- Near half of a robot cabinet's wall. Datum: centre of the deck's top; x right, y away, z up.
- Cabinet plan: 440 × 540 outside, corners cut by 50. The other half joins at y 0.
- Below: a sponge seal, 1.4 high when pressed.
- Above: a roof 1.2 thick, outside at z 855 as far as x 65, then falling 50° to the right.
- Frame nuts, M5, behind both sides at y -109.5, z 55 and 585; allow 3 of float.
- End: a removable panel, x ±152, z 14 to 823, its upper right corner sloped like the roof from x 56; 20 of overlap for its gasket. Nine M4 fixings: x ±116 at z 24, x ±142 at z 284 and 552, x 95 at z 761, x -116 and 25 at z 813.
- Left side: a light bar at y -205, M4 threads at z 62, 432 and 802, lead plug 10 across at z 102. Two cameras look out at y -168, z 240 and 750; their brackets have M4 nuts at y -136, 9 above and below z 255 and 765.
- Ammonia, rinsing; 150 a year.

One sheet can make the whole half: two sides, two cut corners and the end. It is 304, 1.2 thick, laser-cut with its protective film on and folded four times by 45°. The folds stiffen the thin sheet, and the only upright seams are at y 0, where the halves are welded.

The end has an opening 264 wide, which leaves the 20 overlap for the gasket. Its corners have an 8 radius. Nine 7.1 holes take pressed-in M4 standoffs, since 1.2 sheet is too thin to tap.

The frame screws pass 11 holes, which gives an M5 its 3 of float each way. On the left are 5.5 holes for the light bar, a 12 hole for its plug, two 32 windows for the cameras and four 4.5 holes for their brackets.

The top edge follows the roof's slope on the right, with small reliefs, cut level, where the slope crosses the folds.

The part in CadQuery (millimetres):

```python
"""Near wall. Heights count from the floor: the deck's top, the brief's datum, lies at z 245."""

from math import cos, radians, sqrt, tan
import cadquery as cq

CLEAR = {2: 2.4, 3: 3.4, 4: 4.5, 5: 5.5, 6: 6.6, 8: 9}
STANDOFF_D = 7.1
FLOAT_HOLE = 11
LEAD_HOLE = 12
DECK_Z = 245
CAB_W, CAB_TOP, CAB_CHAMFER, CAB_T, SHOULDER_X, SLOPE = 440, 1100, 50, 1.2, 65, 50
CAB_L = 540
SEAL_FOOT = 2
SEAL_SQUEEZE = 0.6
PANEL_X, PANEL_Z, PANEL_SHOULDER, PANEL_LAP = 152, (259, 1068), 56, 20
PANEL_SCREWS = [(-116, 269), (116, 269), (-142, 529), (142, 529), (-142, 797), (142, 797), (-116, 1058), (25, 1058), (95, 1006)]
LIGHT_Y = -205
LIGHT_Z = 677
LIGHT_SCREWS = (-370, 0, 370)
LIGHT_LEAD = -330
CAMERA_Y, CAMERA_Z, CAMERA_TILT, CAMERA_STAND = -168, (500, 1010), 20, 42
CAMERA_FOOT = [(32, -9), (32, 9)]
WINDOW_D = 32
WINDOW_DROP = round(CAMERA_STAND * tan(radians(CAMERA_TILT)))
POST_Y = (-109.5, 103.5)
POST_SCREW_Z = (300, 830)


def under_roof(x):
    """Height of the shoulder's underside."""
    return CAB_TOP - CAB_T / cos(radians(SLOPE)) - (x - SHOULDER_X) * tan(radians(SLOPE))


def panel_outline(inset=0):
    """The service panel seen from the near end, drawn in by inset."""
    side, top = PANEL_X - inset, PANEL_Z[1] - inset
    knee = PANEL_SHOULDER - inset * tan(radians(SLOPE / 2))
    return [(-side, PANEL_Z[0] + inset), (side, PANEL_Z[0] + inset), (side, top - (side - knee) * tan(radians(SLOPE))), (knee, top), (-side, top)]


def half_octagon(inset, radius):
    """The near half of the cabinet as a solid block, drawn in by inset, with its bends rounded."""
    x, y = CAB_W / 2 - inset, CAB_L / 2 - inset
    chamfer = CAB_CHAMFER - inset * (2 - sqrt(2))
    plan = [(-x, 0), (-x, chamfer - y), (chamfer - x, -y), (x - chamfer, -y), (x, chamfer - y), (x, 0)]
    foot = DECK_Z + SEAL_FOOT - SEAL_SQUEEZE
    return (
        cq.Workplane("XY", origin=(0, 0, foot))
        .polyline(plan).close()
        .extrude(CAB_TOP - CAB_T - foot)
        .edges("|Z and (not >Y)").fillet(radius)
    )


def cabinet_wall():
    """The near half of the octagon, with the opening for a service panel. Each facet is cut square to its own face."""
    x, y, top = CAB_W / 2, CAB_L / 2, CAB_TOP - CAB_T
    knee, flat = SHOULDER_X - CAB_T * tan(radians(SLOPE / 2)), x - CAB_CHAMFER
    body = half_octagon(0, 2 * CAB_T).cut(half_octagon(CAB_T, CAB_T))

    front = cq.Plane(origin=(0, -y, 0), xDir=(1, 0, 0), normal=(0, -1, 0))
    shoulder = (
        cq.Workplane(front)
        .polyline([(knee - 1, top), (knee + 1, under_roof(knee + 1)), (flat, under_roof(flat)), (flat, top)]).close()
        .extrude(2 * CAB_T, both=True)
    )
    opening = (
        cq.Workplane(front)
        .polyline(panel_outline(PANEL_LAP)).close()
        .extrude(2 * CAB_T, both=True)
        .edges("|Y").fillet(8)
    )
    screws = cq.Workplane(front).pushPoints(PANEL_SCREWS).circle(STANDOFF_D / 2).extrude(2 * CAB_T, both=True)
    body = body.cut(shoulder).cut(opening).cut(screws)

    width = CAB_CHAMFER * sqrt(2)
    facet = (
        cq.Workplane(cq.Plane(origin=(flat, -y, 0), xDir=(1, 1, 0), normal=(1, -1, 0)))
        .polyline([(-1, under_roof(flat - sqrt(0.5))), (width, under_roof(x)), (width, top), (-1, top)]).close()
        .extrude(3 * CAB_T, both=True)
    )
    side = (
        cq.Workplane("XY", origin=(x - 3 * CAB_T, CAB_CHAMFER - y - 1, under_roof(x)))
        .box(3 * CAB_T, y - CAB_CHAMFER + 1, top - under_roof(x), centered=False)
    )
    body = body.cut(facet).cut(side)

    # reliefs where the slope crosses a bend
    for point in [(flat - 0.3, 0.7 - y, under_roof(flat + 1.2)), (x - 0.7, CAB_CHAMFER - y + 0.3, under_roof(x))]:
        body = body.cut(cq.Workplane("XY", origin=point).circle(2).extrude(10))
    return body


def side_holes(d, points, depth):
    """Drills at (y, z) points, running in from the left side."""
    return cq.Workplane("YZ", origin=(-CAB_W / 2, 0, 0)).pushPoints(points).circle(d / 2).extrude(depth)


wall = (
    cabinet_wall()
    .cut(side_holes(FLOAT_HOLE, [(POST_Y[0], z) for z in POST_SCREW_Z], CAB_W))
    .cut(side_holes(CLEAR[4] + 1, [(LIGHT_Y, LIGHT_Z + z) for z in LIGHT_SCREWS], CAB_T))
    .cut(side_holes(LEAD_HOLE, [(LIGHT_Y, LIGHT_Z + LIGHT_LEAD)], CAB_T))
    .cut(side_holes(WINDOW_D, [(CAMERA_Y, z - WINDOW_DROP) for z in CAMERA_Z], CAB_T))
    .cut(side_holes(CLEAR[4], [(CAMERA_Y + a, z + b) for z in CAMERA_Z for a, b in CAMERA_FOOT], CAB_T))
)

result = wall
```
